Door for two AAA cells in a toy's hard head shell, hidden under a stretched skin; 100,000 a year. Toy rules: it opens only with a tool, and the screw stays on the door. Datum: hub axis x=0, head's middle plane y=0, floor z=0; the door is on the -y side. The cells lie along x, centred at x=-43, z=51, 11 apart, axes at y=-10.5, 10.3 thick. The recess round them is about 52.2 by 24.8 mm at the shell. At its rear end a lip can hold a tab 5 wide at y=-18. In front the screw, M2.5x6 with a 5 mm head and a waist 1.8 thick and 2.2 long, enters a brass insert at x=-12.8, z=51; the shell's seat is at y=-30.4. The outside must continue the shell: round about an axis through x=48.5, z=41 that rises 5° rearward, radii 37.9, 32.9, 25.9, 22.9, 20.9 at 53, 70, 85, 101, 117 behind that point.

One screw is quicker to open than two, so the rear end hooks in and only the front is screwed. The tab is 5 mm wide, 1.3 thick and 1.8 long; the door is tilted in behind the lip and swung shut.

The screw has to stay. Its hole is 2.1 mm: smaller than the M2.5 thread, larger than the 1.8 mm waist. The screw is driven through once at assembly and then turns freely, but can't drop out. The ear under its head is 1.6 mm thick, so the 2.2 mm waist spans it with some play, and a well sinks the head below the surface, where it can't mark the skin.

The plate is ABS, injection moulded, and follows the shell's curve. Without the screw's ear it is about 51.6 by 24.2 mm, which leaves 0.3 mm all round. Two ribs inside, 1 mm thick, stop 0.3 mm short of the cells: they keep them in place without pressing on them.

CAD program (FreeCAD, mm):

```python
"""Battery door."""

import math
import FreeCAD as App
import Part
from FreeCAD import Vector

WALL = 1.6
DRAFT = 0.7
LEAD_IN = 0.3  # chamfer on bores, pegs and shafts
NOSE, PEAR_TILT = Vector(48.5, 0, 41), 5
PEAR = [(0, 0), (4, 16), (16, 33), (33, 41), (53, 39.5), (70, 34.5), (85, 27.5), (101, 24.5), (117, 22.5), (129, 14.5), (134, 0)]  # behind the nose, radius
SKIN, SKIN_GAP = 1.5, 0.1  # smooth
SHELL_DEPTH = SKIN + SKIN_GAP  # a hard shell in two halves fills the skin
ROOM_DEPTH = SHELL_DEPTH + WALL
CELL_D, CELL_L, CELL_PITCH = 10.3, 44.3, 11
BAY_X = -43
BAY_Z = 51
CELL_Y = -10.5
CONTACT_T = 0.3
CELL_SPRING_L = 4.5
BAY_L, BAY_W = CELL_L + CELL_SPRING_L + 2 * CONTACT_T, 2 * CELL_PITCH
LEDGE = 0.9
DOOR_SCREW_X, DOOR_SEAT_Y, DOOR_EAR_D = -12.8, -32, 8.6
DOOR_SCREW_D = 2.5
DOOR_HOLE_D = 2.1
TAB_W, TAB_L, TAB_T, TAB_Y = 5, 1.8, 1.3, -18


def tan(degrees):
    return math.tan(math.radians(degrees))


def polar(radius, degrees):
    return Vector(radius * math.cos(math.radians(degrees)), radius * math.sin(math.radians(degrees)), 0)


def post(d, foot, tip):
    """A round boss or cored hole along z: d across at its tip, and wider by the draft toward its foot."""
    wide = d / 2 + abs(tip - foot) * tan(DRAFT)
    radii = (wide, d / 2) if tip > foot else (d / 2, wide)
    return Part.makeCone(*radii, abs(tip - foot), Vector(0, 0, min(foot, tip)))


def pin(d, low, high):
    """A journal, seat or pin hole along z, without draft."""
    return Part.makeCylinder(d / 2, high - low, Vector(0, 0, low))


def lead_in(d, z):
    """Chamfers the mouth of a bore, in the face at z that looks up."""
    return Part.makeCone(d / 2 - 0.1, d / 2 + LEAD_IN, LEAD_IN + 0.1, Vector(0, 0, z - LEAD_IN - 0.1))


def rib(length, width, foot, tip):
    """A rib or cored slot along z: length by width at its tip; toward its foot it is longer and wider by the draft."""
    sections = []
    for z, run in ((foot, 2 * abs(tip - foot)), (tip, 0)):
        x = (length + run * tan(DRAFT)) / 2
        y = (width + run * tan(DRAFT)) / 2
        sections.append(Part.makePolygon([Vector(-x, -y, z), Vector(x, -y, z), Vector(x, y, z), Vector(-x, y, z), Vector(-x, -y, z)]))
    return Part.makeLoft(sections, True, True)


SIDEWAYS = App.Placement(Vector(), App.Rotation(Vector(1, 0, 0), 90))  # its z points out of the right half
PEAR_PLANE = App.Placement(NOSE, SIDEWAYS.Rotation * App.Rotation(Vector(0, 0, 1), 180 - PEAR_TILT))
DOOR_REAR = BAY_X - BAY_L / 2 - LEDGE


def sideways(shape, x=0, z=0):
    """Turns a shape drawn along z so that it points out of the right half, at x and z."""
    place = SIDEWAYS * App.Placement(Vector(x, z, 0), App.Rotation())
    return shape.transformed(place.toMatrix())


def spline(points, ends):
    """A cubic spline through the points, with the chords as its parameter and the ends as its end derivatives."""
    n = len(points)
    steps = [a.distanceToPoint(b) for a, b in zip(points, points[1:])]
    slopes = [ends[0]] + [Vector() for _ in range(n - 2)] + [ends[1]]
    for _ in range(60):  # settles the slopes for an even curvature
        for i in range(1, n - 1):
            before, after = steps[i - 1], steps[i]
            pull = (points[i] - points[i - 1]) * (3 * after / before) + (points[i + 1] - points[i]) * (3 * before / after)
            slopes[i] = (pull - slopes[i - 1] * after - slopes[i + 1] * before) * (0.5 / (before + after))
    leave = [points[i] + slopes[i] * (steps[i] / 3) for i in range(n - 1)]
    reach = [points[i + 1] - slopes[i + 1] * (steps[i] / 3) for i in range(n - 1)]
    poles = [points[0], leave[0]]
    poles += [leave[i] + (leave[i] - reach[i]) * (steps[i - 1] / steps[i]) for i in range(1, n - 1)]
    poles += [reach[-1], points[-1]]
    knots = [float(sum(steps[:i])) for i in range(n)]
    curve = Part.BSplineCurve()
    curve.buildFromPolesMultsKnots(poles, [4] + [1] * (n - 2) + [4], knots, False, 3)
    return curve.toShape()


def pear(depth):
    """All that lies deeper than depth under the right half of the mantle's outside."""
    ends = [Vector(0, 1, 0), Vector(0, -1, 0)]
    outside = spline([Vector(x, r, 0) for x, r in PEAR], ends)
    points = [Vector(depth, 0, 0)]
    for k in range(1, 24):
        u = outside.getParameterByLength(outside.Length * k / 24)
        along = outside.tangentAt(u)
        points.append(outside.valueAt(u) + Vector(along.y, -along.x, 0) * depth)
    points.append(Vector(PEAR[-1][0] - depth, 0, 0))
    profile = Part.Face(Part.Wire([spline(points, ends), Part.makeLine(points[-1], points[0])]))
    solid = profile.revolve(Vector(0, 0, 0), Vector(1, 0, 0), 180)
    return solid.transformed(PEAR_PLANE.toMatrix())


def bay_prism(more, floor, ear=False):
    """The bay's outline, larger by more, drawn out through the right side from y = floor; or that of the ear for the door's screw."""
    if ear:
        radius = DOOR_EAR_D / 2 + more
        corners = [(DOOR_SCREW_X, BAY_Z, -90), (DOOR_SCREW_X - 4, BAY_Z, 90)]
    else:
        radius = 0.3 + more
        x, z = BAY_L / 2 - 0.3, BAY_W / 2 - 0.3
        corners = [(BAY_X + x, BAY_Z + z, 0), (BAY_X - x, BAY_Z + z, 90), (BAY_X - x, BAY_Z - z, 180), (BAY_X + x, BAY_Z - z, 270)]
    turn = 360 / len(corners)
    sections = []
    for height in (-floor, 40):
        r = radius + (height + floor) * tan(DRAFT)
        arcs = [[Vector(x, z, height) + polar(r, start + turn * k / 2) for k in range(3)] for x, z, start in corners]
        edges = []
        for arc, following in zip(arcs, arcs[1:] + arcs[:1]):
            edges.append(Part.Arc(*arc).toShape())
            edges.append(Part.makeLine(arc[-1], following[0]))
        sections.append(Part.Wire(edges))
    return sideways(Part.makeLoft(sections, True, True))


# they keep the cells down
ribs = [
    sideways(rib(1, BAY_W - 6, 40, -CELL_Y + CELL_D / 2 + 0.3), x, BAY_Z)
    for x in (BAY_X - CELL_L / 4, BAY_X + CELL_L / 4)
]
tab_root = Part.makeBox(2, 10, TAB_W, Vector(DOOR_REAR - 0.1, TAB_Y + TAB_T + 0.1 - 10, BAY_Z - TAB_W / 2))
inside = pear(SHELL_DEPTH + WALL / 2)
ribs = [shape.common(inside) for shape in ribs + [tab_root]]

door = bay_prism(LEDGE, CELL_Y).cut(pear(ROOM_DEPTH))
door = door.fuse(bay_prism(0, DOOR_SEAT_Y + WALL, ear=True)).removeSplitter()
door = door.common(pear(SHELL_DEPTH))
tab = Part.makeBox(TAB_L + 1, TAB_T, TAB_W, Vector(DOOR_REAR - TAB_L, TAB_Y + 0.1, BAY_Z - TAB_W / 2))
door = door.multiFuse(ribs + [tab]).removeSplitter()
for tool in (
    post(2 * DOOR_SCREW_D + 0.6, 40, -DOOR_SEAT_Y),
    pin(DOOR_HOLE_D, 0, 40),
    lead_in(DOOR_HOLE_D, -DOOR_SEAT_Y),
):
    door = door.cut(sideways(tool, DOOR_SCREW_X, BAY_Z))

result = door.removeSplitter()
Part.show(result)
```
